- Holds a tilting table top at six or more angles, up to at least 40 degrees, by hooking on a fixed stud. The top's travel ends at 47 degrees.
- Datum: the top's hinge line, with the top flat.
- Pivot pin, moving with the top: 492.65 mm behind, 10.4 mm below.
- Stud, fixed: 521.3 mm behind, 39.4 mm below, pointing forward from a vertical plate. Its neck is 6 mm in diameter and 5 mm long, its head 11 mm. The plate's lower edge is 60.9 mm below the datum.
- A spring presses the stay's back on that plate.
- Pivot bracket: 72 mm wide, welded to the stay's front. Its back lies 13 mm behind the pin and ends 26 mm below it.
- With the top flat, the stay must keep it shut when the table is turned over.
- Loads: 265 N along the stay; 100 N from a knee at its tip.
- 1,000 a year.

A straight strip would lean 20 degrees off the plate at 45 degrees of tilt and stand nearly 8 mm clear at the stud, beyond its 5 mm neck. So the stay follows an arc of 760 mm radius, which keeps it close to the plate.

It is 1.5 mm DC01, a steel that forms well, laser-cut as a blank, then formed, trimmed and pierced in dies. A flat section 76 mm wide would see nearly 1,400 MPa from the knee. Both edges are therefore stepped 7 mm forward, which brings it to about 175 MPa; that is close to yield and needs a test. The steps also carry the pivot bracket and leave the middle flat for the holes.

Eight keyholes lock the top from 3 to 45 degrees. Their slots are 7 mm wide and their eyes 15 mm, for the 11 mm head. Raising the top by one degree frees the stud. Above them a plain 15 mm eye parks the stay: if the top lifts, its edge catches behind the head.

The model, in CadQuery:

```python
"""Stay. Hangs from its pivot, the x axis, and curves forward; it is trimmed and pierced along the die's stroke."""

from math import acos, atan2, cos, degrees, pi, sin, tan
import cadquery as cq

IN = 25.4
TOP = 24 * IN
FRONT_OVERHANG = 1.25 * IN
TILT = 17.5
LEG = 1.25 * IN
LEG_L = 27 * IN
BRACE_L = 20 * IN
APRON = 2.5 * IN
LEG_SINK = 1.5
STEP, FIRST_HOLE, SETTING = 1 * IN, 1.25 * IN, 6  # the table's height setting, which does not change the stay
LOCK_ZS = (STEP, 2 * STEP)
GLIDE_H = 15.5
SOCKET_FLANGE = 1.5
CHANNEL_W = 2 * IN
SHEET_T = 2
KNUCKLE_R = 2.6
STAY_X, STAY_W, STAY_T, STAY_R = -183, 76, 1.5, 760
STAY_TILTS = (3, 6.5, 10, TILT, 25.5, 33.5, 41.5, 45)  # a keyhole for each
KEY_SLOT, KEY_EYE, KEY_L = 7, 15, 9
PARK_RISE = 2  # with the top flat the stud stands in a plain eye, set so far above it that the head swings in freely
EDGE_W, EDGE_RISE, EDGE_R = 16, 7, 3  # the edges are stepped forward in the die instead of hemmed
TIP_L, TIP_FLAT, TIP_PAST = 23, 44, 31
LAP_L, TOP_FLAT = 26, 30  # the stay's flat upper end, behind the pivot bracket: how far below the pivot it begins, and its length
STUD_DROP = 42
STUD_NECK_D = 6
PIVOT_Y = 217
PIVOT_DROP = 13
INSERT_Z = GLIDE_H + SOCKET_FLANGE
LEG_Z = INSERT_Z + FIRST_HOLE + SETTING * STEP - LOCK_ZS[0]
FRAME_Z = LEG_Z + LEG_L + LEG_SINK
FRONT = FRONT_OVERHANG - TOP / 2
REAR = FRONT + BRACE_L + 2 * LEG
HINGE_AT = cq.Vector(0, FRONT - KNUCKLE_R, FRAME_Z - KNUCKLE_R)
STUD_AT = cq.Vector(STAY_X, REAR - CHANNEL_W - SHEET_T, FRAME_Z - STUD_DROP)
SUPPORT_EDGE = cq.Vector(STAY_X, STUD_AT.y, FRAME_Z - APRON)
ARC_CENTRE = cq.Vector(0, PIVOT_DROP + EDGE_RISE + STAY_T / 2 - STAY_R, -LAP_L)  # of the stay, from its pivot


def tilted(angle):
    """Carries what lies on the flat top to that tilt."""
    return cq.Location(HINGE_AT, (1, 0, 0), angle) * cq.Location(HINGE_AT * -1)


def pivot(angle):
    at = tilted(angle) * cq.Location((STAY_X, PIVOT_Y, FRAME_Z - PIVOT_DROP))
    return cq.Vector(*at.toTuple()[0])


def on_stud(angle):
    """At that tilt, with its back on the support plate's lower edge: how far along its arc the stay meets the stud, and how it is turned."""
    reach = SUPPORT_EDGE - pivot(angle)
    span, back = ARC_CENTRE.Length, STAY_R + STAY_T / 2
    arc = acos((span**2 + back**2 - reach.Length**2) / (2 * span * back)) - atan2(LAP_L, -ARC_CENTRE.y)
    seat = ARC_CENTRE + cq.Vector(0, cos(arc), -sin(arc)) * back
    return arc * STAY_R - (APRON - STUD_DROP), degrees(atan2(reach.z, reach.y) - atan2(seat.z, seat.y))


SEAT = (KEY_SLOT - STUD_NECK_D) / 2  # the stud's neck bears on the upper end of a slot
KEYHOLES = [on_stud(angle)[0] + SEAT for angle in STAY_TILTS]
PARK = on_stud(0)[0] - PARK_RISE
ARC_L = round(KEYHOLES[-1] + TIP_PAST - TIP_FLAT)


def along_stay(s):
    """The plane that touches the stay's middle at s along its arc: x across, y up the stay, z forward."""
    out = cq.Vector(0, cos(s / STAY_R), -sin(s / STAY_R))
    return cq.Plane(ARC_CENTRE + out * STAY_R, cq.Vector(1, 0, 0), out * -1)


def stay_form(face):
    """The solid behind the stay's front (1) or back (-1) face, untrimmed: a flat tip, the arc and a flat upper end."""
    x, z, far, step_x = -face * STAY_T / 2 * tan(pi / 8), face * STAY_T / 2, STAY_W, STAY_W / 2 - EDGE_W
    step = (
        cq.Workplane("XZ", origin=(0, 2 * far, 0))
        .polyline([(-far, -far), (far, -far), (far, z + EDGE_RISE), (x + EDGE_RISE / 2, z + EDGE_RISE), (x - EDGE_RISE / 2, z), (-far, z)])
        .close()
        .extrude(4 * far)
    )
    for level, radius in ((z, EDGE_R - z), (z + EDGE_RISE, EDGE_R + z)):
        step = step.edges(cq.selectors.NearestToPointSelector((x, 0, level))).fillet(radius)
    tip = cq.Workplane("XY").box(far, far, 2 * far, centered=(False, False, True)).translate((0, -far, 0))
    for turn in (0, 45):  # the step runs along the stay, and then out to its edge
        tip = tip.intersect(step.rotate((0, 0, 0), (0, 0, 1), turn).translate((step_x, TIP_L + EDGE_W - TIP_FLAT, 0)))
    tip = tip.union(tip.mirror("YZ"))
    section = tip.faces(">Y").val().moved(along_stay(0).location)
    return (
        cq.Workplane(obj=tip.val().moved(along_stay(ARC_L).location))
        .union(cq.Solid.revolve(section, degrees(ARC_L / STAY_R), ARC_CENTRE, ARC_CENTRE + cq.Vector(-1, 0, 0)))
        .union(cq.Solid.extrudeLinear(section, cq.Vector(0, 0, far)))
    )


def in_die(s, y=0):
    """Where the point y above s on the stay lies, seen along the die's stroke."""
    return along_stay(ARC_L / 2).toLocalCoords(along_stay(s).toWorldCoords((0, y, 0))).y


top, low = in_die(0, TOP_FLAT), in_die(ARC_L, TIP_L - TIP_FLAT)
die = cq.Workplane(along_stay(ARC_L / 2)).workplane(offset=-STAY_W)
outline = (
    die.moveTo(-STAY_W / 2, low)
    .lineTo(-STAY_W / 2, top)
    .lineTo(STAY_W / 2, top)
    .lineTo(STAY_W / 2, low)
    .threePointArc((0, in_die(ARC_L, -TIP_FLAT)), (-STAY_W / 2, low))
    .close()
    .extrude(2 * STAY_W)
    .edges(cq.selectors.ParallelDirSelector(die.plane.zDir))
    .fillet(2)
)
slots = (
    die.pushPoints([(0, in_die(s) - KEY_L / 2) for s in KEYHOLES])
    .slot2D(KEY_L + KEY_SLOT, KEY_SLOT, 90)
    .extrude(2 * STAY_W)
)
eyes = (
    die.pushPoints([(0, in_die(s) - KEY_L) for s in KEYHOLES] + [(0, in_die(PARK))])
    .circle(KEY_EYE / 2)
    .extrude(2 * STAY_W)
)

result = stay_form(1).cut(stay_form(-1)).intersect(outline).cut(slots).cut(eyes)
```
